- Top member of one side of a walking machine's drive tower. It carries the crank and rocker shafts. Positions run along the beam from the front post's middle; heights are from the shaft axes.
- Two 15 mm square posts stand under it at 0 and 100 mm, tops 15 mm below the axes. Each has a 5.5 mm pilot, 1.2 mm high, and takes an M4 screw from above.
- Bearing cups, 26 mm outside and 14.8 mm long under a 30 mm flange, enter from the tower's inner face at 50 and 150 mm.
- Cross members butt on the inner face at -15 and 185 mm. Each takes two M4 screws, 9.5 mm above and below the axes, driven from outside.
- On one of the two, an angle sensor sits on the outer face, with 2.9 mm tapping screws at 33 and 67 mm.
- The outer face looks left when you look from 0 toward 100.
- Radial load: 1.3 kN at the crank, 0.9 kN at the rocker.
- A foot passes 38 mm above the axes.
- Indoors; two a year.

The rocker sits 50 mm beyond the rear post, so 0.9 kN × 50 mm = 45 N m bends the beam there. A 15 × 30 mm tube in 6061-T6 with 1.5 mm walls, standing on edge, sees about 70 MPa at that post's screw holes.

It is sawn to 250 mm, drilled on the mill and painted. The 26 mm cup seats are reamed in line through both walls and leave 2 mm of tube above and below. That is enough at the crank, midway between the posts: about 85 MPa if both shafts load the beam at once, in opposite directions.

Each M4 screw passes a 7.5 mm hole in the near wall and bears on the far one, so tightening can't crush the tube. Under the posts' screws the far hole is reamed to 5.5 mm for the pilots. The sensor's 2.3 mm pilot holes go through the outer wall only. Three 14 mm holes beside the seats lighten the beam.

The model, in build123d:

```python
"""Left top beam, lying on its side: X runs along it from the front post's middle, Y is up from the shaft axes, and the outer face looks to -Z."""

from build123d import *

TUBE = 15
LINK_WIDTH = 30
WALL = 1.5
SMALL_HOLE = 14
LEAD_IN = 0.3
M4_CLEAR = 4.3
M4_ACCESS = 7.5
SCREW_PAIR = (-9.5, 9.5)  # the two screws of a butt joint in link tube
RAIL_YS = (0, 100)
CRANK = 50
GROUND = 2 * CRANK
CRANK_Y = 50
TOP_BEAM_ENDS = (-40, 210)
CROSS_BEAM_YS = (-15, 185)
SHAFT_YS = (CRANK_Y, CRANK_Y + GROUND)
PILOT_D = 5.5
CUP_D = 26
SENSOR_SCREWS = (-17, 17)
SENSOR_PILOT = 2.3


def pairs(stations):
    return [(x, y) for x in stations for y in SCREW_PAIR]


TOP_BEAM_HOLES = (17, 83, 120)
TOP_BEAM_PILOTS = [CRANK_Y + y for y in SENSOR_SCREWS]
TOP = Plane.XY.offset(TUBE / 2)
SIDE = Plane(origin=(0, TUBE / 2, 0), x_dir=(1, 0, 0), z_dir=(0, 1, 0))
EDGE = SIDE.offset((LINK_WIDTH - TUBE) / 2)


def spots(stations):
    return [s if isinstance(s, tuple) else (s, 0) for s in stations]


def tube(width, ends, wall=WALL):
    with BuildSketch(Plane.YZ.offset(ends[0])) as section:
        Rectangle(width, TUBE)
        Rectangle(width - 2 * wall, TUBE - 2 * wall, mode=Mode.SUBTRACT)
    extrude(section.sketch, amount=ends[1] - ends[0])


def holes(face, stations, d):
    with Locations(face), Locations(*spots(stations)):
        Hole(d / 2, 2 * LINK_WIDTH)


def wall_holes(face, stations, d):
    with Locations(face), Locations(*spots(stations)):
        Hole(d / 2, 2 * WALL)


def seats(face, stations, d):
    """Reamed in line through both walls, with a lead-in on each."""
    far = Plane(origin=face.origin - face.z_dir * TUBE, x_dir=face.x_dir, z_dir=-face.z_dir)
    for plane, flip in ((face, 1), (far, -1)):
        with Locations(plane), Locations(*[(x, flip * y) for x, y in spots(stations)]):
            CounterSinkHole(d / 2, d / 2 + LEAD_IN, TUBE / 2, counter_sink_angle=90)


def screw_seats(face, stations, mouth=M4_ACCESS, d=M4_CLEAR):
    """A wide hole in the near wall, a clearance hole in the far one."""
    with Locations(face), Locations(*spots(stations)):
        CounterBoreHole(d / 2, mouth / 2, 2 * WALL, 2 * LINK_WIDTH)


def make_right_top_beam():
    with BuildPart() as beam:
        tube(LINK_WIDTH, TOP_BEAM_ENDS)
        holes(TOP, TOP_BEAM_HOLES, SMALL_HOLE)
        seats(TOP, SHAFT_YS, CUP_D)
        screw_seats(TOP, pairs(CROSS_BEAM_YS))
        screw_seats(EDGE, RAIL_YS, M4_ACCESS, PILOT_D)
        wall_holes(TOP, TOP_BEAM_PILOTS, SENSOR_PILOT)
    return beam.part


with BuildPart() as beam:
    add(mirror(make_right_top_beam(), Plane.XY, mode=Mode.PRIVATE))

result = beam.part
```
